Air in a robot vacuum cleaner has to pass from the dust bin to the blower, over the top of the brush housing. Positions are from the body's centre and the floor. The bin's outlet, 76 mm wide and 51.8 to 57.8 mm up, faces forward 54.2 mm behind the centre, against a 4 mm foam gasket that is glued round the duct's mouth and pressed to 2.9 mm. The blower's 24 mm inlet points up at 30 mm left and 26 mm ahead; its foam ring, 26 mm inside, seals at 49 mm. Three posts end at 49 mm: 64 left and 4 ahead, 18 right and 5 ahead, 62 left and 50 ahead. The brush housing rises to 48.4 mm, and a flat cover closes the duct at 59.5 mm. A microswitch that senses the bin, with holes 6.5 mm apart, sits at 54 left, 48.5 behind and 53.6 up, turned by 5 degrees. Suction reaches 3,000 Pa; 60,000 a year.

With 10.5 mm between posts and cover, the duct has to be flat and wide. I mould it in ABS as an open tray with a 2 mm floor, which leaves 8.5 mm for the air. At the bin it is 80 mm wide inside, so it has 680 mm² of section against 456 mm² in the bin's outlet. From there it narrows in a rounded sweep to the 26 mm hole.

The floor clears the lifted brush housing by 0.6 mm. At 3,000 Pa a strip of it 80 mm long sees 0.003 × 80²/8 = 2.4 N·mm per millimetre of width, or 3.6 MPa, even without help from the end walls.

Three ears reach the posts. A shelf beside the mouth carries the switch on two short bosses, one with a pilot hole and one with a peg, so a single screw holds it.

CAD program (FreeCAD, mm):

```python
"""Duct."""

import math

import FreeCAD as App
import Part
from FreeCAD import Vector

SIDES = (-1, 1)
FAR = 200                       # beyond every piece


def polar(radius, angle, centre=(0, 0)):
    return centre[0] + radius * math.cos(math.radians(angle)), centre[1] + radius * math.sin(math.radians(angle))


def turn(point, angle, centre=(0, 0)):
    """A point swung about a centre."""
    u, v = point[0] - centre[0], point[1] - centre[1]
    return polar(math.hypot(u, v), math.degrees(math.atan2(v, u)) + angle, centre)


DRAFT = 0.6                     # on ribs, bosses and inner walls
CORNER = 1
THIN_CORNER = 0.8
PLAY = 0.2                      # a side, between mouldings that move
TINY, MEDIUM = 1.7, 2.6         # thread-forming screws
PILOT = {TINY: 1.35}
CLEAR = {MEDIUM: 2.8}
BOSS = {TINY: 3.8}
BAY_FRONT = -54
SWITCH_HOLES = 6.5
SWITCH_PIVOT, SWITCH_LEVER = (-5.4, -3.75), (13.2, 0.3)
SWITCH_PRESSED = 5
SWITCH_TIP = polar(SWITCH_LEVER[0], -SWITCH_PRESSED, (SWITCH_PIVOT[0], SWITCH_PIVOT[1] - SWITCH_LEVER[1] / 2))
FAN_AT = (-30, 26)
FAN_INLET = 26
DUCT_Z, DUCT_X, DUCT_END = (49, 59.5), 42, -51.3
DUCT_POSTS = [(-64, 4), (18, 5), (-62, 50)]
BIN_SWITCH_TURN = -SWITCH_PRESSED                       # its hinge stands back, so that the bin touches only the lever's tip
BIN_SWITCH_AT, BIN_SWITCH_Z = (-54, BAY_FRONT - PLAY - turn(SWITCH_TIP, BIN_SWITCH_TURN)[1]), 53.6


def slot(start, end, width, z):
    start, end = Vector(start[0], start[1], z), Vector(end[0], end[1], z)
    along = (end - start).normalize() * (width / 2)
    across = Vector(-along.y, along.x, 0)
    return Part.Face(Part.Wire([
        Part.LineSegment(start - across, end - across).toShape(),
        Part.Arc(end - across, end + along, end + across).toShape(),
        Part.LineSegment(end + across, start + across).toShape(),
        Part.Arc(start + across, start - along, start - across).toShape(),
    ]))


def outline(corners, z, inset=0):
    """A counterclockwise polygon, drawn in by inset; a third number rounds that corner."""
    points = [Vector(c[0], c[1], z) for c in corners]
    bends = []
    for i, c in enumerate(corners):
        a = (points[i] - points[i - 1]).normalize()
        b = (points[(i + 1) % len(points)] - points[i]).normalize()
        left_a, left_b = Vector(-a.y, a.x, 0), Vector(-b.y, b.x, 0)
        corner = points[i] + (left_a + left_b) * (inset / (1 + left_a.dot(left_b)))
        if len(c) == 3:
            side = 1 if a.cross(b).z > 0 else -1
            radius = c[2] - side * inset
            setback = radius * math.tan(a.getAngle(b) / 2)
            start, end = corner - a * setback, corner + b * setback
            centre = start + left_a * (side * radius)
            middle = centre + (corner - centre).normalize() * radius
            bends.append((start, middle, end))
        else:
            bends.append((corner, None, corner))
    edges = []
    for i, (start, middle, end) in enumerate(bends):
        edges.append(Part.LineSegment(bends[i - 1][2], start).toShape())
        if middle is not None:
            edges.append(Part.Arc(start, middle, end).toShape())
    return Part.Wire(edges)


def drafted(corners, start, end, draft=DRAFT):
    """The outline, at its size on level start, carried to level end with walls that lean in by draft."""
    inset = (end - start) * math.tan(math.radians(draft))
    return Part.makeLoft([outline(corners, start), outline(corners, end, inset)], True, True)


def drafted_disc(centre, diameter, start, end):
    height = abs(end - start)
    top = diameter / 2 - height * math.tan(math.radians(DRAFT))
    return Part.makeCone(diameter / 2, top, height, Vector(centre[0], centre[1], start), Vector(0, 0, end - start))


def edges_on(shape, level):
    return [e for e in shape.Edges if all(abs(v.Z - level) < 0.001 for v in e.Vertexes)]


def footed(wall, root, top, radius):
    """Walls with a radius round their roots."""
    floor = Part.makeBox(2 * FAR, 2 * FAR, top - root, Vector(-FAR, -FAR, 2 * root - top))
    both = floor.fuse(wall)
    return both.makeFillet(radius, [e for e in edges_on(both, root) if e.Length < 2 * FAR - 1]).cut(floor)


def switch_holes(centre, angle=0):
    """Where a microswitch's screw and its peg stand."""
    return [polar(side * SWITCH_HOLES / 2, angle, centre) for side in SIDES]


def duct_outline(less=0, mouth=DUCT_END):
    (x, y), r, side = FAN_AT, 22 - less, DUCT_X - less
    return [(-side, mouth), (side, mouth), (side, -36 - less / 2, 8), (x + r - 10, y + r, 19 - less), (x - r, y + r, 19 - less), (x - r, 0, 20), (-side, -30, 20)]


low, high = DUCT_Z

ears = [slot(post, (FAN_AT[0], min(post[1], FAN_AT[1])), 8, low) for post in DUCT_POSTS]
x0, x1 = BIN_SWITCH_AT[0] - 8, 2 - DUCT_X
y0, y1 = DUCT_END, BIN_SWITCH_AT[1] + 5
shelf = Part.Face(outline([(x0, y0), (x1, y0), (x1, y1), (x0, y1)], low))
plate = Part.Face(outline(duct_outline(), low)).extrude(Vector(0, 0, 2))
plate = plate.multiFuse([plan.extrude(Vector(0, 0, 2)) for plan in [shelf, *ears]]).removeSplitter()

body = drafted(duct_outline(), low + 2, high)
duct = plate.fuse(body).removeSplitter()
wall = footed(body, low + 2, high, THIN_CORNER)
roots = [wall.common(plan.extrude(Vector(0, 0, high - low))) for plan in [shelf, *ears]]
duct = duct.multiFuse(roots).removeSplitter()

room = drafted(duct_outline(2, DUCT_END - 5), low + 2, high, -DRAFT)
duct = duct.cut(room.makeFillet(CORNER, edges_on(room, low + 2)))

duct = duct.cut(Part.makeCylinder(FAN_INLET / 2, 2, Vector(FAN_AT[0], FAN_AT[1], low)))
for x, y in DUCT_POSTS:
    duct = duct.cut(Part.makeCylinder(CLEAR[MEDIUM] / 2, 2, Vector(x, y, low)))

screw, peg = switch_holes(BIN_SWITCH_AT, BIN_SWITCH_TURN)
for centre in (screw, peg):
    duct = duct.fuse(drafted_disc(centre, BOSS[TINY] + 0.1, low + 2, BIN_SWITCH_Z))
duct = duct.fuse(Part.makeCylinder(1.9 / 2, 3, Vector(peg[0], peg[1], BIN_SWITCH_Z)))
duct = duct.cut(drafted_disc(screw, PILOT[TINY], BIN_SWITCH_Z, low))

result = duct.removeSplitter()
Part.show(result)
```
